This is the first gear behind a 400 W servo motor that rolls a robot's forearm. Distances run forward from the motor's mounting face.

- Motor: the rotor ends at 3 mm and has a 10 mm bore, 19 mm deep, with a keyway for a 3 x 3 x 8 key. Torque is 1.3 Nm rated, 3.25 Nm peak, in both directions.
- Wheel: module 0.8, 98 teeth, 20°, profile shift −0.3, tempered steel; from 15 to 25 mm, at 44.8 mm centre distance.
- The part passes an 18 mm hole in the motor's support, which ends at 12 mm.
- There is no bearing beyond the teeth.
- It runs in oil at up to 3,400 rpm.
- The shop cannot grind teeth.
- 1,500 a year.

The centre distance and the wheel leave 14 teeth: 44.8 x 2 / 0.8 − 98. That is below 17, where a plain 20° tooth is undercut; the wheel's −0.3 shift allows +0.3 here, which avoids it.

So small a gear has no room for a bore, and it is made in one piece with its shank. It meets each tooth seven times as often as the wheel does, so I use 16MnCr5 and case-harden it. At 13.3 mm across it hardly grows, and the shank is ground true to the teeth afterwards.

The shank is 10.02 mm, pressed into the rotor and keyed, with a 14.3 mm collar against the rotor's end. A 9.5 mm neck, just below the tooth roots, lets the hob run out. The peak tooth force of 617 N acts 15 mm beyond the neck's root and bends it to 110 MPa.

The teeth are 11 mm wide and overlap the wheel by 0.5 mm at each end.

CAD program (CadQuery, mm):

```python
"""Pinion 4. Its axis is z, which runs forward; the motor's mounting face lies at z = 104."""

import math
import cadquery as cq

SEAT = 0.01  # added to a shaft for a k5 seat or a press fit
KEY_WIDTH, KEY_SUNK, KEY_LENGTH = 3, 1.8, 8  # DIN 6885


def polar(radius, angle):
    return (radius * math.cos(math.radians(angle)), radius * math.sin(math.radians(angle)))


MOTOR_REACH = 3
PINION_SHANK = 10
SHANK_LENGTH = 18
BACKLASH = 0.04  # of a mesh, in modules, half off each gear; it allows for 0.07 of run-out and centre distance at module 1.25
MODULE, TEETH, SHIFT = 0.8, 14, 0.3
PLATE_X = 104
GEAR_WIDTH, PLANE_4 = 10, 119  # rear face of the wheel
PINION_D = 14.287
TIP_D = MODULE * (TEETH + 2 + 2 * SHIFT)
ROOT_D = MODULE * (TEETH - 2.5 + 2 * SHIFT)


def half_tooth(radius):
    """Half of the angle that a 20 degree involute tooth spans at a radius, in degrees."""
    pressure = math.radians(20)
    pitch_r = MODULE * TEETH / 2
    here = math.acos(min(pitch_r * math.cos(pressure) / radius, 1))
    thick = MODULE * (math.pi / 2 + 2 * SHIFT * math.tan(pressure) - BACKLASH / 2)
    return math.degrees(thick / (2 * pitch_r) + math.tan(pressure) - pressure - math.tan(here) + here)


def tooth_gaps(start, width):
    """All that lies round the teeth. The first tooth points along +x."""
    root, tip = ROOT_D / 2, TIP_D / 2 + 0.05
    foot = MODULE * TEETH / 2 * math.cos(math.radians(20))
    radii, pitch = (root, foot, foot * 0.6 + tip * 0.4, tip), 360 / TEETH
    gaps = cq.Workplane("XY", origin=(0, 0, start)).circle(tip + 1).moveTo(*polar(root, -half_tooth(root)))
    for k in range(TEETH):
        up, down = ([polar(r, k * pitch + s * half_tooth(r)) for r in radii] for s in (-1, 1))
        gaps = (
            gaps.lineTo(*up[1])
            .threePointArc(up[2], up[3])
            .lineTo(*down[3])
            .threePointArc(down[2], down[1])
            .lineTo(*down[0])
        )
        if k < TEETH - 1:
            gaps = gaps.lineTo(*polar(root, (k + 1) * pitch - half_tooth(root)))
    return gaps.close().extrude(width)


# The keyed shank is pressed into the rotor, against an anvil under the rotor's far end; the neck lets the hob run out.
start, width, shoulder = PLANE_4 - 0.5, GEAR_WIDTH + 1, PLATE_X + MOTOR_REACH
rear, collar_end, end = shoulder - SHANK_LENGTH, PLANE_4 - 10, start + width
shank_r, collar_r = PINION_SHANK / 2 + SEAT, PINION_D / 2
neck_r, tip_r = round(ROOT_D - 0.2, 1) / 2, TIP_D / 2
lead = 0.3

blank = (
    cq.Workplane("XZ")
    .polyline([
        (0, rear),
        (shank_r - lead, rear), (shank_r, rear + lead), (shank_r, shoulder),
        (collar_r - lead, shoulder), (collar_r, shoulder + lead),
        (collar_r, collar_end - lead), (collar_r - lead, collar_end),
        (neck_r, collar_end), (neck_r, start),
        (tip_r - lead, start), (tip_r, start + lead),
        (tip_r, end - lead), (tip_r - lead, end),
        (0, end),
    ])
    .close()
    .revolve(360, (0, 0, 0), (0, 1, 0))
)

keyseat = (
    cq.Workplane("YZ", origin=(PINION_SHANK / 2 - KEY_SUNK, 0, shoulder - SHANK_LENGTH / 2))
    .slot2D(KEY_LENGTH, KEY_WIDTH, 90)
    .extrude(KEY_SUNK + 1)
)

result = blank.cut(keyseat).cut(tooth_gaps(start, width))
```
